Behind and beside the sample in a surface tension meter stands a bright wall. It lets the operator see the far side of the hanging plate, and keeps splashes from the electrics.

Positions: x, y from the lift axis, y to the rear; z from the deck.

1. Chamber roof at z 225, part of a welded housing, so its height varies slightly.
2. Front face of the rear wall at y 132. Housing lips at y 17 leave ±119 mm between them; door clamps sweep back to y 15.
3. M3 screws through the deck and through the roof at (±90, 140.5).
4. Two M10 water fittings clamp through the rear wall at x 0, z 135 and 157.
5. A sensor lead passes at x -58, z 42, in a grommet for a 6 mm hole.
6. Water and detergent; the foot is sealed to the deck after fitting.
7. 200 a year; the brake bends at an inside radius of one thickness.

A mirror finish that stays bright when wet points to polished stainless 304, 1 mm thick, laser cut and bent. Rear and side walls are one sheet, so there is no seam for splashes to enter.

The sheet is 235 mm wide outside and passes between the housing lips with 1.5 mm a side. Its front edges turn inward by 6 mm at y 17, which stiffens them and keeps them behind the door clamps.

Ledges along top and foot of the rear wall run back to y 145 and take the M3 screws out of sight, in 4 mm holes. Reliefs beside the ledges free the bends; those at the foot are covered by the sealant. The wall is 223.4 mm high, which leaves 1.6 mm under the roof for shims to take up the housing's error.

The model, in FreeCAD:

```python
"""Liner. Mirror walls at the back and sides of the chamber."""

import FreeCAD as App
import Part
from FreeCAD import Vector

Z_DECK = 158
Z_HEAD = 383
BRIGHT = 1
NOTCH_Y = 17
WALL_Y = 132
LINER_HALF = 117.5
LINER_LIP = 6
LEDGE = 13
LINER_SCREWS, SHIM = [(x, WALL_Y + 8.5) for x in (-90, 90)], 1.6  # as many washers as fit fill the room over the liner
CLEAR = {2: 2.4, 3: 3.4, 4: 4.5, 8: 9, 10: 10.5}
PORTS_Z = (293, 315)
LEAD_AT = (-58, 200)
LEAD_HOLE = 6

X, Y, Z = Vector(1, 0, 0), Vector(0, 1, 0), Vector(0, 0, 1)


def block(half, depth, height, y, z=0):
    return Part.makeBox(2 * half, depth, height, Vector(-half, y, z))


def along(edges, axis):
    return [e for e in edges if abs(e.tangentAt(e.FirstParameter).dot(axis)) > 0.99]


def front(shape):
    return min(shape.Faces, key=lambda f: f.CenterOfMass.y)


bend, height = 2 * BRIGHT, Z_HEAD - Z_DECK - SHIM
tab = LINER_HALF - 20

# back and side walls, with the lips at the front
depth = WALL_Y + BRIGHT - NOTCH_Y
room = block(LINER_HALF - BRIGHT, depth - 2 * BRIGHT, height, NOTCH_Y + BRIGHT)
room = room.makeFillet(bend - BRIGHT, along(room.Edges, Z))
mouth = block(LINER_HALF - LINER_LIP, 2 * BRIGHT, height, NOTCH_Y)
liner = block(LINER_HALF, depth, height, NOTCH_Y)
liner = liner.makeFillet(bend, along(liner.Edges, Z)).cut(room).cut(mouth)

# bend reliefs beside the ledges
for z in (0, height):
    relief = block(tab + BRIGHT, BRIGHT, 2 * (bend + BRIGHT), WALL_Y, z - bend - BRIGHT)
    liner = liner.cut(relief)

# ledges, bent back from the wall at the bottom and the top
gap = block(tab, LEDGE, height - 2 * BRIGHT, WALL_Y + BRIGHT, BRIGHT)
gap = gap.makeFillet(bend - BRIGHT, along(front(gap).Edges, X))
ledges = block(tab, LEDGE, height, WALL_Y)
ledges = ledges.makeFillet(bend, along(front(ledges).Edges, X)).cut(gap)
liner = liner.fuse(ledges).removeSplitter()

screws = [Part.makeCylinder(4 / 2, height, Vector(x, y, 0), Z) for x, y in LINER_SCREWS]
ports = [
    Part.makeCylinder(CLEAR[10] / 2, BRIGHT, Vector(0, WALL_Y, z - Z_DECK), Y)
    for z in PORTS_Z
]
lead = Part.makeCylinder(
    LEAD_HOLE / 2, BRIGHT, Vector(LEAD_AT[0], WALL_Y, LEAD_AT[1] - Z_DECK), Y
)
for hole in screws + ports + [lead]:
    liner = liner.cut(hole)

result = liner
Part.show(result)
```
